Design the base that carries a portable heater of up to 40 kg on four castors. From the floor under the middle of the front (x rearwards, z up), its underside is at z = 100, its front at x = 0, and it fits between side panels at y = ±171.5 and a rear panel at x = 628.8. The castors have 77 × 67 mm plates with M8 holes 61.5 × 51.5 mm apart, centred at x = 50 and 582, y = ±131; rocking on two of them puts about 200 N on each. The sides attach at z = 108, x = 10, 210, 410 and 610, the rear panel at z = 108, y = 0 and ±130, and the inner liners' feet at x = 115, 315 and 515, y = ±151. The neighbours' flanges above its edges begin at z = 115.5. Indoor use, 600 a year.

The castor bolts settle the sheet. I want to fit them from below without holding nuts inside, so sixteen 10.5 mm holes take self-clinching M8 nuts. These need at least 1.4 mm of sheet, so the tray is 1.52 mm mild steel, laser cut, folded and powder coated.

All four edges turn up 15 mm. This stiffens the floor and gives the side and rear panels upright faces to rivet to, while staying just below the neighbours' flanges. The front rim also turns back 8 mm, which stiffens the one rim that no panel backs; the lip is narrow enough for a gooseneck punch.

The rims stop about 3.5 mm short of the corners, so the bends do not collide. Rivet holes in the rims are 3.4 mm. Those under the liners' feet are 3.8 mm, to take up the scatter of the bends.

CAD program (OpenSCAD, mm):

```openscad
// Base.

$fn = 96;

// sheet gauges; bends have an inside radius of one thickness
T = 1.21;
THIN = 0.91;
THICK = 1.52;
RIVET_HOLE = 3.4;
RIVET_SLACK = 3.8;
CLINCH_8 = 10.5; // hole for the shank of an M8 self-clinching nut
LENGTH = 630;
HALF = 174;
BASE_Z = 100;
COVER_PLAY = 0.4;
SIDE_Y = HALF - T - COVER_PLAY; // outer face of a side panel
IN_Y = SIDE_Y - THIN; // its inner face
// the lip is narrow enough for a gooseneck punch
RIM_Z = 115;
BASE_LIP = 8;
RIM_RIVET_Z = 108;
CASTOR_X = [50, 582];
CASTOR_Y = 131;
CASTOR_HOLES = [61.5, 51.5];
BOTH = [-1, 1];

CASTORS = [for (x = CASTOR_X, s = BOTH) [x, s * CASTOR_Y]];
SIDE_BASE = [for (x = [10, 210, 410, 610]) [x, RIM_RIVET_Z]];
REAR_BASE = [for (y = [-130, 0, 130]) [y, RIM_RIVET_Z]];
LINER_BASE = [for (s = BOTH, x = [115, 315, 515]) [x, s * 151]];

// How far a flange stops short of a corner, for relief.
function clear(t) = 2 * t + 0.5;

// Points of a quarter bend about c, from angle a to angle b.
function bend(c, r, a, b) =
    let (n = $fn / 4)
    [for (i = [0:n]) let (w = a + (b - a) * i / n) c + r * [cos(w), sin(w)]];

end = LENGTH - T;
wide = IN_Y - clear(THICK);
height = RIM_Z - BASE_Z;

// floor with the side flanges
module sides() {
    run = end - 2 * clear(THICK);
    left = [-IN_Y + 2 * THICK, 2 * THICK];
    right = [IN_Y - 2 * THICK, 2 * THICK];
    translate([clear(THICK), 0, BASE_Z])
        rotate([90, 0, 90])
            linear_extrude(run)
                polygon(concat(
                    [[-IN_Y, height]],
                    bend(left, 2 * THICK, 180, 270),
                    bend(right, 2 * THICK, 270, 360),
                    [[IN_Y, height], [IN_Y - THICK, height]],
                    bend(right, THICK, 360, 270),
                    bend(left, THICK, 270, 180),
                    [[-IN_Y + THICK, height]]
                ));
}

// floor with the rear flange, and the front flange with its lip
module ends() {
    top = [2 * THICK, height - 2 * THICK];
    front = [2 * THICK, 2 * THICK];
    rear = [end - 2 * THICK, 2 * THICK];
    translate([0, 0, BASE_Z])
        rotate([90, 0, 0])
            linear_extrude(2 * wide, center = true)
                polygon(concat(
                    [[BASE_LIP, height]],
                    bend(top, 2 * THICK, 90, 180),
                    bend(front, 2 * THICK, 180, 270),
                    bend(rear, 2 * THICK, 270, 360),
                    [[end, height], [end - THICK, height]],
                    bend(rear, THICK, 360, 270),
                    bend(front, THICK, 270, 180),
                    bend(top, THICK, 180, 90),
                    [[BASE_LIP, height - THICK]]
                ));
}

module side_rivets() {
    for (p = SIDE_BASE)
        translate([p.x, 0, p.y])
            rotate([90, 0, 0])
                cylinder(d = RIVET_HOLE, h = 2 * HALF, center = true);
}

module rear_rivets() {
    for (p = REAR_BASE)
        translate([LENGTH, p.x, p.y])
            rotate([0, 90, 0])
                cylinder(d = RIVET_HOLE, h = 8, center = true);
}

module liner_rivets() {
    for (p = LINER_BASE)
        translate([p.x, p.y, BASE_Z])
            cylinder(d = RIVET_SLACK, h = 8, center = true);
}

module castor_bolts() {
    for (p = CASTORS, i = BOTH, j = BOTH)
        translate([p.x + i * CASTOR_HOLES.x / 2, p.y + j * CASTOR_HOLES.y / 2, BASE_Z])
            cylinder(d = CLINCH_8, h = 8, center = true);
}

module base() {
    difference() {
        union() {
            sides();
            ends();
        }
        side_rivets();
        rear_rivets();
        liner_rivets();
        castor_bolts();
    }
}

base();
```
